In a parking disc clock, the dial must follow a turning hub but slip at 1 to 5 N mm when it is locked, for years and at up to 70 °C. This part supplies the squeeze. It sits on three pillars of the dial, 4 mm across and 1.2 mm above the dial's back, at 120° on a 14.25 mm radius; a 1.4 mm stud on each is melted over it. The hub's flange lies on the dial's back, 13 mm across and 0.8 mm thick, with a 7 mm neck rising from its middle, and is to be pressed against the dial. Friction is about 0.2 on both faces of the flange. Above the pillars there is 1.1 mm to a fixed cover, and a fixed ring begins at a radius of 22.8 mm. 100,000 are needed each year.

A plastic spring would relax at 70 °C, so this is stainless 301 spring strip, 0.15 mm thick, stamped in a progressive die.

A flat ring, 33 mm across, sits on the pillars. Its hexagon window, 24 mm across flats, leaves 4.5 mm of width where the studs pass through 1.6 mm holes.

From three of the flats, fingers 1.6 mm wide reach inwards. They bend down 0.4 mm from the pillars' height to the flange and touch it 5.5 mm from the axis. Their toes turn up, which keeps the stamped ends off the hub. The fingers' stamped sides still cross the flange when it slips, so the drawing must call for the burrs on the upper face; the edges that touch the hub are then the smooth, rolled-over ones. The bend radius is 0.6 mm, four thicknesses.

The die bends each finger 6.5° further than it sits, for an estimated 1.3 N in all, to be tested. With mean radii of 5.2 and 5.5 mm on the two faces, the slip is 1.3 × 0.2 × 10.7 = 2.8 N mm, well inside the range. At a finger's root, 0.43 N × 6.5 mm over 0.006 mm³ is about 470 MPa, roughly half the yield of hard-rolled 301.

The model, in FreeCAD:

```python
"""Friction clip, drawn as it sits on the dial, without the die's further 6.5° of bend; z = 0 is the pillars' tops."""

import math

import FreeCAD as App
import Part
from FreeCAD import Vector

PLAY = 0.2  # running fits, on the diameter
PILLAR_H = 1.2
STUD_D = 1.4
FLANGE_T = 0.8
CLIP_D, CLIP_T, CLIP_AF, CLIP_CORNER_R = 33, 0.15, 24, 8  # a ring with a hexagon window
FINGERS, FINGER_W, FINGER_ROOT_R = 3, 1.6, 0.5
KNEE_R, FOOT_R, TOE_L, TOE_RISE, CLIP_BEND_R = 11, 5.5, 1.2, 20, 0.6
STUD_R = (CLIP_D + CLIP_AF) / 4
ROOT_R = CLIP_AF / 2 - FINGER_ROOT_R  # where the fingers leave the ring


def polar(radius, angle):
    a = math.radians(angle)
    return Vector(radius * math.cos(a), radius * math.sin(a), 0)


def bend(centre, radius, start, end):
    """Start, middle and end of an arc."""
    return [centre + polar(radius, a) for a in (start, (start + end) / 2, end)]


def outline(parts):
    """Closed face through single points and arcs, joined by straight lines."""
    edges = []
    for i, part in enumerate(parts):
        if len(part) == 3:
            edges.append(Part.Arc(*part).toShape())
        following = parts[(i + 1) % len(parts)]
        edges.append(Part.LineSegment(part[-1], following[0]).toShape())
    return Part.Face(Part.Wire(edges))


# centre line of the finger, in XZ
knee = Vector(KNEE_R, CLIP_T / 2, 0)
foot = Vector(FOOT_R, FLANGE_T - PILLAR_H + CLIP_T / 2, 0)
toe = foot + polar(TOE_L, 180 - TOE_RISE)
slope = math.degrees(math.atan2(knee.y - foot.y, knee.x - foot.x))

# the knee bends about a centre below the finger, the foot about one above it
mid_r = CLIP_BEND_R + CLIP_T / 2
outer_r = CLIP_BEND_R + CLIP_T
knee_centre = knee + polar(mid_r / math.cos(math.radians(slope / 2)), 270 + slope / 2)
foot_centre = foot + polar(
    mid_r / math.cos(math.radians((slope + TOE_RISE) / 2)),
    90 + (slope - TOE_RISE) / 2,
)
knee_top = bend(knee_centre, outer_r, 90, 90 + slope)
foot_top = bend(foot_centre, CLIP_BEND_R, 270 + slope, 270 - TOE_RISE)
foot_bottom = bend(foot_centre, outer_r, 270 - TOE_RISE, 270 + slope)
knee_bottom = bend(knee_centre, CLIP_BEND_R, 90 + slope, 90)
toe_top = toe + polar(CLIP_T / 2, 90 - TOE_RISE)
toe_bottom = toe - polar(CLIP_T / 2, 90 - TOE_RISE)

profile = outline([
    [Vector(ROOT_R, CLIP_T, 0)],
    knee_top,
    foot_top,
    [toe_top],
    [toe_bottom],
    foot_bottom,
    knee_bottom,
    [Vector(ROOT_R, 0, 0)],
])
finger = profile.extrude(Vector(0, 0, FINGER_W))
finger.translate(Vector(0, 0, -FINGER_W / 2))
finger.rotate(Vector(0, 0, 0), Vector(1, 0, 0), 90)  # stand the profile up in XZ

# the ring, its window drawn with the rounded corners and finger roots
step = 360 / FINGERS
corner_r = (CLIP_AF / 2 - CLIP_CORNER_R) / math.cos(math.radians(30))
root_y = FINGER_W / 2 + FINGER_ROOT_R
arcs = []
for i in range(FINGERS):
    a = i * step
    b = a + step
    arcs += [
        bend(polar(ROOT_R, a) + polar(root_y, a + 90), FINGER_ROOT_R, a - 90, a),
        bend(polar(corner_r, a + 30), CLIP_CORNER_R, a, a + 60),
        bend(polar(corner_r, a + 90), CLIP_CORNER_R, a + 60, a + 120),
        bend(polar(ROOT_R, b) - polar(root_y, b + 90), FINGER_ROOT_R, b, b + 90),
    ]
window = outline(arcs).extrude(Vector(0, 0, CLIP_T))
clip = Part.makeCylinder(CLIP_D / 2, CLIP_T).cut(window)

fingers = []
for i in range(FINGERS):
    turned = finger.copy()
    turned.rotate(Vector(0, 0, 0), Vector(0, 0, 1), i * step)
    fingers.append(turned)
clip = clip.multiFuse(fingers).removeSplitter()

for i in range(FINGERS):
    clip = clip.cut(Part.makeCylinder((STUD_D + PLAY) / 2, CLIP_T, polar(STUD_R, i * step)))

result = clip
Part.show(result)
```
